To open a hot grill basket the cook squeezes a moving grip toward a fixed one, and this piece is the fixed one as well as one of the bars that press on the food. Measured from the centre of the lid's frame, the frame's end sides are 2.5 mm stainless wire at x = ±99 mm and z = 0, with this piece welded beneath them at 0.3 mm of sink; two 2 mm wires cross under it at x = ±60 mm, and the moving grip stands 38 mm away, 68 mm long and with its top bar at z = 20 mm. The squeeze is about 15 N through an oven glove, at up to 230 °C, and the yearly need is 50,000.

A separate handle would need its own welds, so I raise a bridge in the bar itself. It matches the moving grip: 69 mm long at the top and 19 mm high, which puts its top bar at z = 17 mm, close enough in height for a level squeeze and high enough for a gloved finger.

The feet are at x = ±36 mm, well inside the crossing wires at ±60 mm, so all four welds are on straight wire. The legs lean in by 1.5 mm. All bends have a 3 mm radius to the middle of the wire, and the straights between them are long enough for a CNC bender to hold.

The material is 304 wire, 2 mm, drawn quarter hard to a yield of 515 MPa or more, 200 mm from end to end. Soft 304 won't do: it yields at about 205 MPa cold, and at less in the oven. A squeeze of 15 N puts 7.5 N x 19 mm = 142 N·mm into each leg, about 180 MPa. The bar is worse off at the crossing wires, 24 mm outside the feet: 7.5 N x 24 mm = 180 N·mm bends it sideways, 229 MPa, and the leg's 142 N·mm twists it, 91 MPa, together about 280 MPa. At 230 °C the wire keeps a yield of roughly 400 MPa where it has its full temper, and would start to bend there from an estimated 21 N. But this highest stress sits right at the welds to the crossing wires, and they soften the wire beside them: fully soft, it would yield from about 11 N cold, and sooner in the oven. So the 15 N squeeze itself may bend the bar at these welds; that needs a test, hot and on a welded lid.

The part in OpenSCAD (millimetres):

```openscad
// Grip wire. z = 0 is the middle of its straight ends, 1.95 mm below the centre of the lid's frame.

$fn = 96;

WIRE_D = 2;
BEND_R = 3; // all bend radii are to the middle of the wire
OVERHANG = 1; // of each end past the middle of the frame's wire
END_CHAMFER = 0.3;
LID_X = 99;
GRIP_FOOT_X = 36;
GRIP_TOP_X = 34.5;
GRIP_H = 19;

// A whole wire from its +x half; each corner is [x, z, bend radius].
function mirrored(half) = concat(
    half,
    [for (i = [len(half) - 1 : -1 : 0]) [-half[i][0], half[i][1], half[i][2]]]
);

GRIP_WIRE = mirrored([
    [LID_X + OVERHANG, 0, 0],
    [GRIP_FOOT_X, 0, BEND_R],
    [GRIP_TOP_X, GRIP_H, BEND_R]
]);

// Direction in the xz plane, and the angle of the straight from a to b.
function way(angle) = [cos(angle), sin(angle)];
function heading(a, b) = atan2(b[1] - a[1], b[0] - a[0]);

// Sections are [x, z, heading, radius of the wire].
function bend(before, corner, after) =
    let (
        from = heading(before, corner),
        change = heading(corner, after) - from,
        turn = change - 360 * round(change / 360),
        r = corner[2],
        side = sign(turn),
        setback = r * tan(abs(turn) / 2),
        start = [corner[0], corner[1]] - setback * way(from),
        centre = start + side * r * way(from + 90),
        steps = ceil($fn * abs(turn) / 360)
    )
    [for (i = [0 : steps])
        let (angle = from + turn * i / steps, p = centre - side * r * way(angle + 90))
        [p[0], p[1], angle, WIRE_D / 2]];

// A chamfered end: its face, then the start of the full wire, inset along the heading.
function end_section(corner, angle, inset, r) =
    let (p = [corner[0], corner[1]] + inset * way(angle))
    [p[0], p[1], angle, r];

function sections(path) =
    let (
        last = len(path) - 1,
        first_way = heading(path[0], path[1]),
        last_way = heading(path[last - 1], path[last])
    )
    concat(
        [
            end_section(path[0], first_way, 0, WIRE_D / 2 - END_CHAMFER),
            end_section(path[0], first_way, END_CHAMFER, WIRE_D / 2)
        ],
        [for (i = [1 : last - 1]) each bend(path[i - 1], path[i], path[i + 1])],
        [
            end_section(path[last], last_way, -END_CHAMFER, WIRE_D / 2),
            end_section(path[last], last_way, 0, WIRE_D / 2 - END_CHAMFER)
        ]
    );

module wire(path) {
    rings = sections(path);
    n = $fn;
    last = len(rings) - 1;

    polyhedron(
        points = [
            for (s = rings, i = [0 : n - 1])
                let (a = 360 * i / n)
                [
                    s[0] - s[3] * cos(a) * sin(s[2]),
                    s[3] * sin(a),
                    s[1] + s[3] * cos(a) * cos(s[2])
                ]
        ],
        faces = concat(
            [[for (i = [n - 1 : -1 : 0]) i]],
            [for (k = [0 : last - 1], i = [0 : n - 1])
                let (j = (i + 1) % n)
                [k * n + i, k * n + j, (k + 1) * n + j, (k + 1) * n + i]],
            [[for (i = [0 : n - 1]) last * n + i]]
        ),
        convexity = 4
    );
}

wire(GRIP_WIRE);
```
